This propeller turns clockwise, seen from above, in a 57 mm duct of a 104 g quadcopter. Two go on each aircraft, so 120,000 a year. It should lift 26 g at 28,500 rpm on 1.2 mN m, and 38 g at 34,500 rpm on 1.8 mN m.

It sits on a plain 1.0 mm steel shaft that ends 5 mm above the motor's face. A cap covers the first 1 mm of that, so stay above it. The duct's rim lies 8.8 mm above the motor's face, and nothing may stand over it. Spokes below the rotor rise to 1.1 mm above the motor's face at 24 mm radius. Ducts get dented, so leave several millimetres at the tips. Users change broken propellers by hand.

Cheap, light and tough in a crash means polypropylene, injection moulded in one piece with two blades.

The diameter is 48 mm, which leaves 4.5 mm at the duct. The pitch is 34 mm: in hover that advances 16 m/s, against about 8 m/s of air drawn through the disc, so the blades keep a working angle. Inside about 9 mm radius the slope is held at 0.62. The blade is widest at 15 mm radius, about 8 mm of chord and 1.0 mm thick, with a round nose and a trailing edge thinned to 0.35 mm to save torque.

At 34,500 rpm a 0.11 g blade centred at 13 mm pulls 19 N. On some 3.5 mm² at the hub that is 5 MPa, low for polypropylene. The hub is 4.2 mm across and 4.5 high. Its 0.96 mm bore takes the last 3.2 mm of the shaft by press fit, with a lead-in at the foot, so it pulls off without tools.

Both blades carry the letters CW on top, at about 12 mm radius, 2 mm high and raised 0.15 mm. The other two motors turn anticlockwise and take the mirror image of this propeller on the same shaft, and without a mark a user can't easily tell the two apart. On the wrong motor it blows upward, and the aircraft flips at take-off. The propeller diagonally across the aircraft shows which letters are due. With the same letters on each blade the propeller stays balanced. Mirrored letters wouldn't read, so the designer of the anticlockwise propeller is asked for CCW on both its blades, in the same size.

The part in build123d (millimetres):

```python
"""Propeller CW. z = 0 is the hub's foot, 1.8 mm above the motor's face, and z points up; MOTOR_Z and HUB_Z are heights in the aircraft."""

from math import copysign, hypot, pi, radians, sqrt, tan
from build123d import *

RIB_DRAFT = 0.6
PRESS = 0.04  # interference on a diameter
MOTOR_SHAFT = 1
MOTOR_SHAFT_L = 5
MOTOR_Z = 24.2
PROP_D, PROP_PITCH, HUB_D, HUB_Z, HUB_H, BLADE_Z = 48, 34, 4.2, 26, 4.5, 2
BLADE_PLAN = [(1.2, 1.3, 1.4), (5, 2.0, 1.3), (10, 3.4, 1.1), (15, 4.1, 1), (20, 3.5, 0.9), (22, 2.6, 0.8), (23, 1.9, 0.8), (23.7, 1.1, 0.8), (PROP_D / 2, 0.5, 0.7)]
AEROFOIL = [(0.05, 0.65), (0.25, 1), (0.55, 1), (0.8, 0.87), (1, 0.35)]  # share of the chord from the nose, share of the thickness
MARK_R, MARK_RISE = 12, 0.15  # the letters CW on each blade: radius of their middle, height above the blade
LETTER_W = [(-1.2, 1), (-0.65, -1), (-0.25, -1), (0, 0), (0.25, -1), (0.65, -1), (1.2, 1), (0.75, 1), (0.45, -0.2), (0.2, 0.7), (-0.2, 0.7), (-0.45, -0.2), (-0.75, 1)]


def post(d, z0, z1, draft=RIB_DRAFT):
    """A round post of diameter d at z0 that narrows toward z1."""
    with BuildPart() as part:
        with BuildSketch(Plane.XY.offset(z0)):
            Circle(d / 2)
        if draft:
            with BuildSketch(Plane.XY.offset(z1)):
                Circle(d / 2 - abs(z1 - z0) * tan(radians(draft)))
            loft(ruled=True)
        else:
            extrude(amount=z1 - z0)
    return part.part


def turned(points):
    """An outline of (r, z) points, revolved about z."""
    with BuildPart() as part:
        with BuildSketch(Plane.XZ):
            Polygon(*points, align=None)
        revolve(axis=Axis.Z)
    return part.part


def even(rows, count):
    """Rows at even steps, on curves that pass through the given ones and never overshoot them."""
    steps = [hypot(b[0] - a[0], 2 * max(abs(v - u) for u, v in zip(a[1:], b[1:]))) for a, b in zip(rows, rows[1:])]
    rates = [[(v - u) / h for u, v in zip(a, b)] for a, b, h in zip(rows, rows[1:], steps)]
    slopes = [rates[0], *([2 * p * q / (p + q) if p * q > 0 else 0 for p, q in zip(a, b)] for a, b in zip(rates, rates[1:])), rates[-1]]
    out = []
    for i in range(count):
        s, k = i * sum(steps) / (count - 1), 0
        while k < len(steps) - 1 and s > steps[k]:
            s, k = s - steps[k], k + 1
        t, h = s / steps[k], steps[k]
        out.append([(1 + 2 * t) * (1 - t) ** 2 * a + t * (1 - t) ** 2 * h * p + t * t * (3 - 2 * t) * b + t * t * (t - 1) * h * q
                    for a, b, p, q in zip(rows[k], rows[k + 1], slopes[k], slopes[k + 1])])
    return out


def blade_line(r, hand, y, lift=0):
    """A point of the blade's cambered middle surface; the leading edge is the higher."""
    slope = min(PROP_PITCH / (2 * pi * r), 0.62)
    return Vector(r, y, BLADE_Z + hand * slope * y + 0.35 - 0.014 * y * y + lift)


def blade_section(r, half_chord, thickness, hand):
    """An aerofoil with a round nose and a thinned trailing edge, drawn from that edge round the nose and back."""
    outline = [*((x, -t) for x, t in AEROFOIL[::-1]), (0, 0), *AEROFOIL]
    points = [blade_line(r, hand, hand * half_chord * (1 - 2 * x), t * thickness / 2) for x, t in outline]
    return Wire([Edge.make_spline(points, parameters=[copysign(sqrt(x), t) for x, t in outline]), Edge.make_line(points[-1], points[0])])


hand = -1

with BuildPart() as blade:
    loft([Face(blade_section(*row, hand)) for row in even(BLADE_PLAN, 16)])
# the letters are cut from a copy of the blade that lies higher, so that they follow its twist
with BuildPart() as mark:
    with BuildSketch():
        with Locations((MARK_R - 1.25, 0)):
            Circle(1)
            Circle(0.6, mode=Mode.SUBTRACT)
            Polygon((0, 0), (2, -2), (2, 2), align=None, mode=Mode.SUBTRACT)
        with Locations((MARK_R + 1.05, 0)):
            Polygon(*LETTER_W, align=None)
    extrude(amount=HUB_H)
    add(Pos(0, 0, MARK_RISE) * blade.part, mode=Mode.INTERSECT)
with BuildPart() as prop:
    add(turned([(0, 0), (HUB_D / 2 - 0.05, 0), (HUB_D / 2, BLADE_Z + 0.3), (HUB_D / 2 - 0.05, HUB_H), (0, HUB_H)]))
    fillet(prop.edges().group_by(Axis.Z)[-1], 0.6)
    add([blade.part, blade.part.rotate(Axis.Z, 180)])
    add([*mark.part.solids(), *mark.part.rotate(Axis.Z, 180).solids()])
    bore = (MOTOR_SHAFT - PRESS) / 2
    add(turned([(0, 0), (bore + 0.3, 0), (bore, 0.3), (bore, MOTOR_Z + MOTOR_SHAFT_L - HUB_Z), (0, MOTOR_Z + MOTOR_SHAFT_L - HUB_Z)]), mode=Mode.SUBTRACT)
    add(post(1.4, HUB_H, HUB_H - 0.4, 30), mode=Mode.SUBTRACT)

result = prop.part
```
